A carton gripper has four parallel beams that join a fixed jaw at the rear to rails for moving jaws at the front. Positions run forward from the beam's rear end.

- Rear end: the fixed jaw is held by one M8 screw on the beam's centre line.
- Plates below the beam, held by M6 screws that come down through it, at 25, 80 and 248.5 mm.
- Plates above it, held by M6 screws that go up through it, at 63 and 333 mm. All these screws are 40 mm long, with 15 mm of thread to fill.
- Rail on the underside, from 277 to 497 mm, with M5 screws at 297, 357, 417 and 477 mm. It needs fine adjustment lengthwise.
- Load: 495 N of clamping force, acting 305 mm below the beam's centre.
- The gripper's weight comes off the robot's payload.
- 2,000 a year.

The rail needs adjustment, so I use slotted aluminium profile, 40 x 40 mm with 8 mm slots. The rail's M5 screws go into sliding nuts in the lower slot and need no drilled holes. The profile is sawn to 500 mm, which carries the rail to its end.

The clamping force bends the beam by 495 x 0.305 = 151 N m. At the screw holes the section modulus is about 6,600 mm³, so the stress is about 23 MPa, low for 6063-T6.

The M6 screws cross the beam in 6.6 mm holes. An 11 mm opening, 6 mm deep, lets each head through the slot's lips to the slot's floor, 12.2 mm down. That leaves about 28 mm of beam under the head, so a 40 mm screw still has 12 mm in the plate. The profile's own 6.8 mm core hole is the right size for an M8 thread, tapped 17 mm deep, and it ends before the first cross hole.

The part in OpenSCAD (millimetres):

```openscad
// Clamp beam: x runs forward, with the beam's rear end at x = -215; z runs up from the beam's centre line.

$fn = 96;
eps = 0.01;

DECK_THICK = 15;
BEAM = 40;
BEAM_REAR = -215;
BEAM_FRONT = 285;
SLOT_DEEP = 12.2;
BEAM_CORE = 6.8;
WEB_X = [-152, 118];
CYLINDER_X = 26;
KNEE_SCREWS = [25, 80];
BEAM_DOWN = [for (x = KNEE_SCREWS) BEAM_REAR + x, CYLINDER_X + DECK_THICK / 2];  // screws that go down through a beam; those at WEB_X go up

SCREW_CLEAR = 6.6;
HEAD_D = 11;  // way for their heads
HEAD_DEEP = 6;
JAW_SCREW = 8;  // fixed jaw screw, tapped into the core
JAW_THREAD = 17;


// Profile 40 x 40, slot 8.
module beam_outline() {
    half = [[20, 17], [20, 4], [15.5, 4], [15.5, 10], [12.3, 10], [BEAM / 2 - SLOT_DEEP, 5.5]];
    side = [
        [19.1, -19.1],
        for (p = half) [p.x, -p.y],
        for (i = [len(half) - 1 : -1 : 0]) half[i]
    ];
    polygon([
        for (angle = [0, 90, 180, 270], p = side)
            [p.x * cos(angle) - p.y * sin(angle), p.x * sin(angle) + p.y * cos(angle)]
    ]);
}

// Screw holes down through the beam, with way for the heads from the top.
module screw_holes(xs) {
    for (x = xs) translate([x, 0, 0]) {
        cylinder(d = SCREW_CLEAR, h = BEAM + 2, center = true);
        translate([0, 0, BEAM / 2 - HEAD_DEEP])
            cylinder(d = HEAD_D, h = HEAD_DEEP + 1);
    }
}


difference() {
    translate([BEAM_REAR, 0, 0])
        rotate([90, 0, 90])
            linear_extrude(BEAM_FRONT - BEAM_REAR)
                difference() {
                    beam_outline();
                    circle(d = BEAM_CORE);
                }

    screw_holes(BEAM_DOWN);
    mirror([0, 0, 1]) screw_holes(WEB_X);

    translate([BEAM_REAR - eps, 0, 0])
        rotate([90, 0, 90])
            cylinder(d = JAW_SCREW, h = JAW_THREAD + eps);
}
```
